Below each rotor of a crop sprayer hangs a spray nozzle. This part carries the nozzle and brings it the liquid.

Heights are below the arm's axis:

- Above, it is held only by a soft rubber-like boot, whose socket widens from 13 to 13.7 mm in bore between 58 and 100. The boot gives when the nozzle strikes the crop, and must not let go.
- The nozzle screws in from below with an M10 × 1 thread, 10 long. Its tip lies 67 below its seat and should hang 230 to 260 below the arm.
- The hose elbow has an M5 thread, 5 long, and enters from the inboard side below the boot.
- Flow: 1.25 L/min at 5 bar.
- Farm chemicals, daily washing.
- 4,000 a year.

With one thread in the end and one in the side, this is a lathe job, from 14 mm bright bar in 6061-T6, anodised against the chemicals. It runs from 58 to 175 below the arm, which puts the nozzle's tip at 242.

The boot's socket, 13 to 13.7 mm in bore, stretches over the 14 mm rod. Friction alone might let go when a stalk pulls, so two grooves, 3 wide and 12.6 in diameter, let the rubber sink in, as on a hose tail.

Liquid enters at 112, 12 below the boot's end, so the elbow can be turned in with the boot in place. From there a 6 mm bore leads down to the nozzle. At 1.25 L/min the liquid moves at about 0.7 m/s, which costs next to no pressure. Above the port the rod stays solid, so the part in the boot can't leak.

The model, in CadQuery:

```python
"""Drop rod."""

import cadquery as cq

PITCH = {3: 0.5, 4: 0.7, 5: 0.8, 6: 1}
ROD_D, ROD_TOP, ROD_END, ROD_PORT, ROD_BORE = 14, -58, -175, -112, 6  # Z = 0 is the arm's axis, so the heights below it are negative
ROD_GROOVES, ROD_GROOVE = (-72, -84), (12.6, 3)  # the stretched boot sinks into them, as on a hose tail; diameter, width


def drill(body, at, along, d, depth):
    """Cuts a hole into the body, from a point along a direction."""
    tool = (
        cq.Workplane(cq.Plane(origin=at, normal=along))
        .workplane(offset=-1.5)
        .circle(d / 2)
        .extrude(depth + 1.5)
    )
    return body.cut(tool)


def tapped(body, at, along, size, pitch, depth, thread):
    """Drills a tapped hole; a thread stands at its major diameter."""
    body = drill(body, at, along, size - pitch, depth)
    return drill(body, at, along, size, thread)


ROD_DEPTH, ROD_THREAD = ROD_PORT - ROD_END - 1, (10, 1, 12)  # M10 x 1 for the nozzle body; it and the hose elbow go in with thread sealant

rod = (
    cq.Workplane("XY", origin=(0, 0, ROD_END))
    .circle(ROD_D / 2)
    .extrude(ROD_TOP - ROD_END)
    .edges("%CIRCLE")
    .chamfer(0.5)
)
for z in ROD_GROOVES:
    rod = rod.cut(
        cq.Workplane("XY", origin=(0, 0, z))
        .circle(ROD_D / 2 + 1)
        .circle(ROD_GROOVE[0] / 2)
        .extrude(ROD_GROOVE[1])
    )

size, pitch, thread = ROD_THREAD
rod = tapped(rod, (0, 0, ROD_END), (0, 0, 1), size, pitch, thread + 3, thread)
rod = drill(rod, (0, 0, ROD_END), (0, 0, 1), ROD_BORE, ROD_DEPTH)
rod = tapped(rod, (-ROD_D / 2, 0, ROD_PORT), (1, 0, 0), 5, PITCH[5], 8.5, 8.5 - 2 * PITCH[5])

result = rod
```
